- Carries two cam rollers, one on each side of the lever that compresses a breaker's closing spring.
- Datum: the lever's middle plane, x = 0.
- Lever: 8 mm thick steel with a 14 mm hole. The axle must not turn or shift in it.
- Rollers: from x 19 to 29 on both sides, each on a drawn-cup needle bearing of 10 × 14 × 10 mm without an inner ring. They must turn freely and stay in place.
- Cams: 6 mm wide, centred at x ±26.
- Load: 1.5 kN on the pair (920 N of spring × 86 / 54 mm), half on each.
- Other parts move beyond x ±32.
- Life: 10,000 charges and closings, greased.
- One per breaker, 3,000 a year.

The needles have no inner ring, so they roll on the axle itself. Its two 10 mm ends are raceways and must be hard and smooth: 16MnCr5, turned, case-hardened and ground.

Between them the axle is 14 mm thick and pressed into the lever. The step down to 10 mm makes a shoulder at x 18.8 that keeps each roller off the lever, and an E-clip on the outside keeps it on, with 0.2 mm of play at either face. The clips' grooves lie outside the raceways, where the axle carries no load.

The thick middle also keeps the raceways straight. At the lever's face, 0.73 kN × 22 mm / 272 mm³ is about 60 MPa. At 10 mm throughout, the stress would still be bearable, but the middle would bend nearly four times as much and load the needles at one end.

The axle ends at x ±31.7, just inside the parts that move beside it.

The model, in OpenSCAD:

```openscad
// Roller axle, drawn along z: the brief's x is z here, and z = 0 is the lever's middle plane.

$fn = 96;

PLAY = 0.2;
TIGHT = 0.04;
CLIP_PLAY = 0.05;
PIN_D = 10;
E_CLIP = [8, 16, 1];  // DIN 6799 for the 10 mm shaft: groove, outside, thickness
PAWL_S = 32;
ROLLER_S = 19;
ROLLER_W = 10;
AXLE_SEAT = 14;
eps = 0.01;

half = ROLLER_S - PLAY;
clip = ROLLER_S + ROLLER_W + PLAY;
end = PAWL_S - 0.3;

// A solid through corners [diameter, place along the axis].
module revolved(corners) {
    rotate_extrude()
        polygon([
            [0, corners[0][1]],
            for (c = corners) [c[0] / 2, c[1]],
            [0, corners[len(corners) - 1][1]]
        ]);
}

module groove(d, start, end) {
    translate([0, 0, start])
        difference() {
            cylinder(r = d + 5, h = end - start);
            translate([0, 0, -eps])
                cylinder(d = d, h = end - start + 2 * eps);
        }
}

// DIN 6799 grooves at both ends, each outward of its place.
module clip_grooves(at) {
    for (side = [0, 1])
        mirror([0, 0, side])
            groove(E_CLIP[0], at, at + E_CLIP[2] + CLIP_PLAY);
}

module axle(chamfer = 0.4) {
    difference() {
        revolved([
            [PIN_D - 2 * chamfer, -end],
            [PIN_D, -end + chamfer],
            [PIN_D, -half],
            [AXLE_SEAT + TIGHT, -half],
            [AXLE_SEAT + TIGHT, half],
            [PIN_D, half],
            [PIN_D, end - chamfer],
            [PIN_D - 2 * chamfer, end]
        ]);
        clip_grooves(clip);
    }
}

axle();
```
